An air filter in a robot's upright is held between two equal plates, one below it and one above, the lower turned over. Measure from the upright's middle and from the plate's face toward the filter.

- The housing is 367 × 387 mm inside, with 98.5 mm corners.
- M5 tie rods at x ±148, y ±130 run through, with 10 mm tubes clamping the plate.
- The filter is 280 × 340 mm. Its foam seal, 12 mm wide along the edge, is squeezed by 3 mm and pushes with 113 N.
- Above the upper plate stands a lamp chamber, 260 × 300 mm inside, sealed to it.
- M4 screws come through the housing 16 mm from the datum face, away from the filter. Lower plate: front, left and right wall, 40 mm either side of the middle. Upper: right and rear wall likewise, and each rear corner, 38° round from the side wall.
- Cables with plugs up to 38 × 20 mm pass at x −163, y 0.
- 120 a year.

The plate has to pass air, stay flat under the seal and hold the housing. I make it of 2 mm 5052, laser-cut, bent and anodised.

The air opening is 240 × 280 mm, which leaves a ledge 10 mm wide inside the chamber's walls and a full seat for the filter's seal. Beside it remain strips 63 mm wide, in front and behind 53 mm. Between the tubes, 260 mm apart, a bare side strip would sag about 2 mm under its share of the seal's force; a front or rear one, with the tubes 296 mm apart, about 4 mm. That would lose most of the 3 mm squeeze. So lips 120 mm long and 26 high are turned up at each wall. They stiffen the plate and take the housing's screws.

Two more lips, 14 mm wide, hold the housing at its rear corners on the upper plate. All six have press-in nut holes, and a relief beside each bend. The plate itself stops 0.5 mm short of the housing, so only the lips touch.

The finished cable plugs pass through a rectangle of 48 × 22 mm with 2 mm corners, its length along the side wall. In a 40 × 22 mm slot with round ends, a square-cornered plug 20 mm thick passes only up to 27 mm wide, and one of 38 × 20 mm jams. The length is for the second of two cables: its plug has to pass beside the first cable, up to 7 mm thick, which takes 38 + 7 = 45 mm and leaves 3 mm. The split grommet must match. The same cables go on through the fan deck above, so I ask its designer for the same rectangle there.

CAD program (build123d, mm):

```python
"""Shelf. One lies under the filter, lips down, and one over it, lips up."""

from math import radians, sqrt, tan
from build123d import *

def grid(x, y):
    """The four corners of a centred rectangle."""
    return [(x, y), (x, -y), (-x, y), (-x, -y)]


COVER_T = 2
SHELL_W = 370
SHELL_L = 390
SHELL_R = 100
SHELL_T = 1.5
RODS = grid(148, 130)
CHAMBER = (260, 300)
LIP, LIP_HOLE, LIP_SCREW = 26, 16, 40
EDGE_LIP, EDGE_ANGLE = 14, 38  # narrow lips that hold the housing at its rear corners
DUCT, DUCT_AT, REAR_DUCT_AT = (48, 22, 2), (-163, 0), (20, 171)  # cable ways, square enough for a plug beside a cable, closed by split grommets; this plate has only the first
CLEAR = {3: 3.4, 4: 4.5, 5: 5.5, 6: 6.6, 8: 9, 10: 10.5, 12: 12.5}
CLINCH = {4: (5.4, 7.9, 2), 5: (6.4, 8.7, 2), 6: (8.7, 11, 4), 8: (10.5, 12.7, 5.5)}  # hole, body, height


def up(spots, z=0):
    return [Pos(x, y, z) for x, y in spots]


def on_wall(turn, half, top, lean, u, z):
    """A place on a wall, z axis outward. Turn 0 is the front, 90 the left side; the wall lies half from the middle at the height top."""
    return Rot(0, 0, turn) * Pos(u, -half - (top - z) * tan(radians(lean)), z) * Rot(90 - lean, 0, 0)


def on_shell(turn, u, z):
    return on_wall(turn, (SHELL_W if turn % 180 else SHELL_L) / 2, 0, 0, u, z)


def holes(d, places, depth=8):
    with Locations(*places):
        Hole(d / 2, depth)


def folded(plane, line, t):
    """Section of bent sheet, t thick, that lies to the left of the line; the inside radius is t."""
    near = [Vector(p) for p in line]
    ways = [(b - a).normalized() for a, b in zip(near, near[1:])]
    left = [Vector(-w.Y, w.X) for w in ways]
    far = [p + (a + b) * (t / (1 + a.dot(b))) for p, a, b in zip(near, [left[0], *left], [*left, left[-1]])]
    outside = [a.cross(b).Z > 0 for a, b in zip(ways, ways[1:])]
    with BuildSketch(plane) as section:
        with BuildLine():
            FilletPolyline(near, radius=[2 * t if o else t for o in outside])
            FilletPolyline(far, radius=[t if o else 2 * t for o in outside])
            Line(near[0], far[0])
            Line(near[-1], far[-1])
        make_face()
    return section.sketch


def rounded(w, l, r, z=0, middle=(0, 0)):
    with BuildSketch(Plane.XY.offset(z)) as outline:
        with Locations(middle):
            RectangleRounded(w, l, r)
    return outline.sketch


SHELL_EDGES = [Pos(way * (SHELL_W / 2 - SHELL_R), SHELL_L / 2 - SHELL_R) * Rot(0, 0, way * (90 + EDGE_ANGLE)) for way in (1, -1)]
EDGE_LIP_R = sqrt((SHELL_R - SHELL_T) ** 2 - (EDGE_LIP / 2) ** 2)
INSIDE = (SHELL_W - 2 * SHELL_T - 1, SHELL_L - 2 * SHELL_T - 1, SHELL_R - SHELL_T - 0.5)
DUCTS = [Pos(*DUCT_AT) * Rot(0, 0, 90), Pos(*REAR_DUCT_AT)]


def partition(turns, ducts):
    """A plate across the upright, with a lip turned up toward each of the named walls, and a narrow one toward each rear corner of the housing."""
    with BuildPart() as plate:
        extrude(rounded(*INSIDE), COVER_T)
        for turn in turns:
            edge = Rot(0, 0, turn) * Pos(0, SHELL_T - (SHELL_W if turn % 180 else SHELL_L) / 2)
            extrude(edge * rounded(2 * LIP_SCREW + 46, 14, 1), COVER_T, mode=Mode.SUBTRACT)
            extrude(edge * folded(Plane.YZ, [(0, LIP), (0, 0), (8, 0)], COVER_T), LIP_SCREW + 20, both=True)
            holes(CLINCH[4][0], [on_shell(turn, u, LIP_HOLE) for u in (LIP_SCREW, -LIP_SCREW)])
        for corner in SHELL_EDGES:
            edge = corner * Pos(0, -EDGE_LIP_R)
            extrude(edge * rounded(EDGE_LIP + 6, 14, 1), COVER_T, mode=Mode.SUBTRACT)
            extrude(edge * folded(Plane.YZ, [(0, LIP), (0, 0), (8, 0)], COVER_T), EDGE_LIP / 2, both=True)
            holes(CLINCH[4][0], [edge * on_wall(0, 0, 0, 0, 0, LIP_HOLE)])
        holes(CLEAR[5], up(RODS))
        with BuildSketch():
            with Locations(ducts):
                RectangleRounded(*DUCT)
        extrude(amount=COVER_T, mode=Mode.SUBTRACT)
    return plate.part


with BuildPart() as shelf:
    add(partition((0, 90, 180, 270), DUCTS[:1]))
    extrude(rounded(CHAMBER[0] - 20, CHAMBER[1] - 20, 15), COVER_T, mode=Mode.SUBTRACT)

result = shelf.part
```
